A small outdoor servo needs a floor that closes its case below the circuit board and lets the lead out. Measure x, y from the case's centre and z from the servo's underside.

- The case above: joint at z = 6, outline 20 × 40, R1.5, with a pocket 17.9 × 37.9, R1.25, 1.2 deep, and a gasket round it.
- Board 15.6 wide, y = −17.6 to 16.8, underside at z = 4.4, its corners notched Ø4.6 round the four case screws; screw heads below it reach z = 3.07.
- Four Ø1.7 screws from below at (±7.75, ±17.75), heads Ø3.2 × 1.4 bearing at z = 1.5, each with an O-ring 1.5 × 0.6. No head may stand below z = 0.
- Lead: a rubber grommet through the wall at y = 20, 7.0 wide at its foot at z = 1.9, sides opening 2° upward, to be squeezed 0.2 a side.
- IP54. Yearly need: 50,000.

Seals, screw seats and a lead exit in one thin tray point to injection moulding, in glass-filled PA6 for stiffness under the screws.

A lip 1 mm high enters the case's pocket with 0.1 play a side and locates the cover. It is cut away at the corners for the screws.

The floor is 1.2 thick, and its middle stands 1.5 proud of the face the heads bear on. The heads lie in open corner scallops of that raised part, so at 1.4 high they stay above the underside.

Round each screw a seat Ø2.6 and 0.8 deep holds the O-ring and squeezes it by 25% onto the shank. A boss inside thickens the floor there to z = 2.9.

The notch for the lead is open at the top, so the grommet drops in before closing. At 6.6 wide at its foot, from z = 2.1, it is 0.2 a side smaller than the rubber.

The part in build123d (millimetres):

```python
"""Bottom cover."""

import functools
import math
from build123d import *

CASE_W, CASE_L, CORNER_R, EDGE_R = 20, 40, 1.5, 0.45
STEP_Z = 1.5
CASE_BOTTOM = 6
DRAFT, LEAD_IN = 0.6, 0.3
NOTCH_DRAFT = 4
CORNER_BOSS_D = 3.8
LONG_SCREW = (1.7, 35, 3.2, 1.4)
SCREW_W = 15.5
SCREW_L = 35.5
LONG_HOLE_D = 1.9
CORNERS = [(sx * SCREW_W / 2, sy * SCREW_L / 2) for sx in (-1, 1) for sy in (-1, 1)]
CHANNEL_D = 2.2
POCKET_W = 17.9
POCKET_L = 37.9
POCKET_R = 1.25
SPIGOT_PLAY, RIM_T = 0.1, 0.85  # the lip in the case's pocket: play a side, and its wall
SPIGOT_W, SPIGOT_L, SPIGOT_R = POCKET_W - 2 * SPIGOT_PLAY, POCKET_L - 2 * SPIGOT_PLAY, POCKET_R - SPIGOT_PLAY
FLOOR_INSET = 0.85
FLOOR_DRAFT = 15
SCALLOP_D = 3.7
FLOOR_T, LIP_H, HEAD_BOSS_D, HEAD_BOSS_Z = 1.2, 1, 5.2, 2.9
RING_GAP = 0.45
RING_SEAT_DEPTH = 0.8
GROMMET_W = 6.6
GROMMET_Z = 2.1


def level(z):
    return Plane.XY.offset(z)


def lean(height, angle=DRAFT):
    return height * math.tan(math.radians(angle))


def turned(points, x=0, y=0):
    """A solid of revolution about an upright axis, from its (radius, z) outline."""
    with BuildPart(mode=Mode.PRIVATE) as body:
        with BuildSketch(Plane.XZ):
            Polygon(*points, align=None)
        revolve(axis=Axis.Z)
    return body.part.moved(Location((x, y, 0)))


def peg(x, y, d, z0, z1, draft=DRAFT):
    """A drafted round that is d across at z0 and narrows toward z1."""
    return turned([(0, z0), (d / 2, z0), (d / 2 - lean(abs(z1 - z0), draft), z1), (0, z1)], x, y)


def slab(width, length, radius, z0, z1, draft=DRAFT):
    """A drafted rounded block that has its sizes at z0 and narrows toward z1."""
    shrink = lean(abs(z1 - z0), draft)
    with BuildPart(mode=Mode.PRIVATE) as block:
        for z, less in ((z0, 0), (z1, shrink)):
            with BuildSketch(level(z)):
                RectangleRounded(width - 2 * less, length - 2 * less, radius - less)
        loft(ruled=True)
    return block.part


def corner_blocks(d, z0, z1, draft=DRAFT):
    """Round each long screw a block of diameter d at z0 that runs out past the case's corner and widens toward z1."""
    with BuildPart(mode=Mode.PRIVATE) as blocks:
        for x, y in CORNERS:
            with BuildSketch(level(z0)):
                with Locations((x + math.copysign(2, x), y + math.copysign(2, y))):
                    RectangleRounded(d + 4, d + 4, d / 2)
            extrude(amount=z1 - z0, taper=-draft)
    return blocks.part


def at_height(edges, z):
    return [e for e in edges if abs(e.bounding_box().min.Z - z) < 1e-3 and abs(e.bounding_box().max.Z - z) < 1e-3]


@functools.cache
def bottom_cover_skin():
    """The bottom cover's outside as one solid, up to the joint."""
    with BuildPart(mode=Mode.PRIVATE) as floor:
        add(slab(CASE_W - 2 * FLOOR_INSET, CASE_L - 2 * FLOOR_INSET, CORNER_R, STEP_Z, 0, FLOOR_DRAFT))
        fillet(at_height(floor.edges(), 0), EDGE_R)
        add(corner_blocks(SCALLOP_D, STEP_Z, -0.1, NOTCH_DRAFT), mode=Mode.SUBTRACT)
    with BuildPart(mode=Mode.PRIVATE) as skin:
        add(slab(CASE_W, CASE_L, CORNER_R, CASE_BOTTOM, STEP_Z))
        fillet(at_height(skin.edges(), STEP_Z), 0.3)
        add(floor.part)
    return skin.part


def ring_seats():
    return [peg(x, y, LONG_SCREW[0] + 2 * RING_GAP, STEP_Z, STEP_Z + RING_SEAT_DEPTH) for x, y in CORNERS]


def grommet_section(top, more=0.0):
    """The lead's notch as seen along the lead: round at the bottom and a little wider toward the top."""
    half, flare = GROMMET_W / 2 + more, lean(top - GROMMET_Z + more, 2)
    with BuildSketch(mode=Mode.PRIVATE) as section:
        Polygon((-half, GROMMET_Z - more), (half, GROMMET_Z - more), (half + flare, top), (-half - flare, top), align=None)
        fillet(section.vertices().group_by(Axis.Y)[0], 1)
    return section.sketch


lip_top = CASE_BOTTOM + LIP_H
with BuildPart() as lip:
    add(slab(SPIGOT_W, SPIGOT_L, SPIGOT_R, CASE_BOTTOM, lip_top))
    chamfer(at_height(lip.edges(), lip_top), LEAD_IN)
    add(corner_blocks(CHANNEL_D, CASE_BOTTOM, lip_top), mode=Mode.SUBTRACT)
with BuildPart() as room:
    add(slab(SPIGOT_W - 2 * RIM_T, SPIGOT_L - 2 * RIM_T, 1, lip_top, FLOOR_T))
    for x, y in CORNERS:
        add(peg(x, y, HEAD_BOSS_D, FLOOR_T, HEAD_BOSS_Z), mode=Mode.SUBTRACT)
        add(peg(x, y, CORNER_BOSS_D, FLOOR_T, lip_top), mode=Mode.SUBTRACT)
with BuildPart() as cover:
    add([bottom_cover_skin(), lip.part])
    add(room.part, mode=Mode.SUBTRACT)
    for x, y in CORNERS:
        add(peg(x, y, LONG_HOLE_D + 0.1, CASE_BOTTOM, STEP_Z), mode=Mode.SUBTRACT)
    add(ring_seats(), mode=Mode.SUBTRACT)
    with BuildSketch(Plane.XZ.offset(-CASE_L / 2)):
        add(grommet_section(lip_top))
    extrude(amount=CASE_L / 2 - SPIGOT_L / 2 + RIM_T + 0.2, mode=Mode.SUBTRACT)

result = cover.part
```
